A quadcopter's circuit board rides on foam above a phenolic plate that takes up damp from grass. Put an insulating layer on the plate, under the foam, in case clipped pins are driven down in a crash.

Datum: the plate's centre, +y forward. The board reaches back to y = -21.3. The plate's wire slots start 10.7 mm from the centre at front, left and right and must stay open. The rear slot spans x = ±8.3, y = -13.9 to -10.7; two supply wires drop through it at x = 4.6 and 7, each 0.9 mm thick. A tape 8 mm wide, centred on x = -3.3, lies on the plate from that slot to the rear edge. Rear standoffs leave 21.6 mm between them. The foam's two rear rails, from x = 7.5 to 10.6 on either side, need film under them. 2,000 a year.

PET film of 0.1 mm insulates well and adds almost no height. It is self-adhesive and die-cut, since the outline has several steps that nobody should trim by hand.

It is 21.2 mm wide, which keeps it 0.1 mm short of the side slots and 0.2 mm from each standoff. Lengthwise it runs from y = 10.6 to -21.3, the end of the board.

Over the rear slot I cut a window of 15 x 3.2 mm. The supply wires pass through it, and 3.1 mm of film stays on either side for the foam's rails. Behind it an 8.4 mm opening runs out to the rear edge, so the tape lies flat on the plate with 0.2 mm of play at each side.

The corners are rounded to 0.5 mm, because sharp ones lift first.

The part in FreeCAD (millimetres):

```python
"""Insulating film."""

import FreeCAD as App
import Part
from FreeCAD import Vector

SLOT_AT = 12.3
SLOT_WIDTH = 3.2
FILM = 0.1
TONGUE_END = -21.3
PAD_HALF = 10.6
PAD_RAIL = 3.1
PAD_CORNER = 0.5
TAPE_WIDTH = 8

rear_slot = -SLOT_AT + SLOT_WIDTH / 2
slot_half = PAD_HALF - PAD_RAIL
tape_side = -slot_half + TAPE_WIDTH + 0.4

outline = Part.makePolygon([
    Vector(-PAD_HALF, PAD_HALF, 0),
    Vector(-PAD_HALF, TONGUE_END, 0),
    Vector(-slot_half, TONGUE_END, 0),
    Vector(-slot_half, rear_slot, 0),
    Vector(slot_half, rear_slot, 0),
    Vector(slot_half, rear_slot - SLOT_WIDTH, 0),
    Vector(tape_side, rear_slot - SLOT_WIDTH, 0),
    Vector(tape_side, TONGUE_END, 0),
    Vector(PAD_HALF, TONGUE_END, 0),
    Vector(PAD_HALF, PAD_HALF, 0),
    Vector(-PAD_HALF, PAD_HALF, 0),
])
film = Part.Face(outline).extrude(Vector(0, 0, FILM))
corners = [e for e in film.Edges if abs(e.CenterOfMass.z - FILM / 2) < 1e-4]
film = film.makeFillet(PAD_CORNER, corners)

result = film
Part.show(result)
```
